Two small cameras film a rover's front tyres from under its nose. They hang from a cross plate, and this piece carries that plate forward from an upright post.

The post is a 30 mm square slotted profile whose lower end has an M8 thread, 24 mm deep, on its axis. That end face and axis are the datum. The piece fits under it and runs forward. A bought corner bracket in front of the post has an M6 hole 33 mm ahead of the axis. The cross plate lies level with the post's end, centred 192 mm ahead, with M6 holes 18 mm before and behind its centre. It is 60 mm long fore and aft. The group will want to slide it at least 60 mm farther forward without drilling.

Plate and cameras weigh 0.46 kg. The cameras hang beside the piece, 24 mm off its middle. Allow for sand and stray stones. Two a year.

Sliding the plate without drilling calls for a slot along the whole length, so I use the post's own section: 30 mm slotted profile with 8 mm slots, in 6063-T6, sawn to 357 mm. M6 slot nuts hold bracket and plate anywhere along it.

The beam runs 295 mm forward of the post's axis. Moved 60 mm on, the plate ends at 192 + 60 + 30 = 282 mm, still on the beam. Another 62 mm runs back from that axis. Half the width is 15 mm, so the cameras hang 9 mm clear on each side.

Load is no issue: with the plate moved on, 4.5 N at 252 mm is 1.1 N m, and the beam's own 0.4 kg adds 0.5, so 1.6 N m in all.

The only machining is one 9 mm hole for the M8 screw up into the post. It is counterbored 10 mm from below, past the slot's 9 mm depth, so the head bears on the core and not on the thin slot lips. Left sharp, the sawn ends would cut hands, so their edges are chamfered 0.3 mm by hand.

The part in build123d (millimetres):

```python
"""Camera beam: z runs forward, y up. The origin lies on the post's axis, 15 mm below the post's end face."""

from collections import namedtuple
from build123d import *

Y = Vector(0, 1, 0)
Z = Vector(0, 0, 1)
CUT = Mode.SUBTRACT
CLEAR = {2: 2.4, 3: 3.4, 4: 4.5, 5: 5.5, 6: 6.6, 8: 9}
COUNTERBORE = {2: 4.3, 3: 6.2, 4: 7.8, 5: 9.5, 6: 11, 8: 14}
Profile = namedtuple("Profile", "size slot lip cavity wall depth bore screw")
PROFILE_30 = Profile(30, 8.2, 2.2, 16.4, 2.5, 9, 6.8, 6)
BEAM_BACK = 62
BEAM_FRONT = 295
EDGE_BREAK = 0.3  # chamfer on the sawn ends, which would cut hands


def aim(point, way):
    return Plane(origin=point, z_dir=way).location


def outline(points):
    return Face(Wire.make_polygon(points))


def drill(points, way, d, depth):
    """Holes into a face that looks along way."""
    with Locations(*[aim(p, way) for p in points]):
        Cylinder(d / 2, depth, align=(Align.CENTER, Align.CENTER, Align.MAX), mode=CUT)


def counterbore(points, way, size, depth, sink):
    drill(points, way, CLEAR[size], depth)
    drill(points, way, COUNTERBORE[size], sink)


def pierce(spots, d):
    """Holes along z through everything."""
    with Locations(*spots):
        Cylinder(d / 2, 2000, mode=CUT)


def slotted(profile, z0, z1):
    """T-slot profile along z."""
    top = profile.size / 2
    under, slant = top - profile.lip, profile.depth - profile.lip - profile.wall
    half = [(profile.slot / 2, top), (profile.slot / 2, under), (profile.cavity / 2, under), (profile.cavity / 2, under - profile.wall), (profile.cavity / 2 - slant, top - profile.depth)]
    side = [(top - 1, top), *half, *[(-x, y) for x, y in half[::-1]], (1 - top, top)]
    extrude(outline([Vector(x, y, z0).rotate(Axis.Z, a) for a in (0, 90, 180, 270) for x, y in side]), z1 - z0, dir=Z)
    pierce([(0, 0)], profile.bore)


with BuildPart() as p:
    slotted(PROFILE_30, -BEAM_BACK, BEAM_FRONT)
    chamfer(p.edges().group_by(Axis.Z)[0] + p.edges().group_by(Axis.Z)[-1], EDGE_BREAK)
    counterbore([(0, -PROFILE_30.size / 2, 0)], -Y, 8, PROFILE_30.size, PROFILE_30.depth + 1)

result = p.part
```
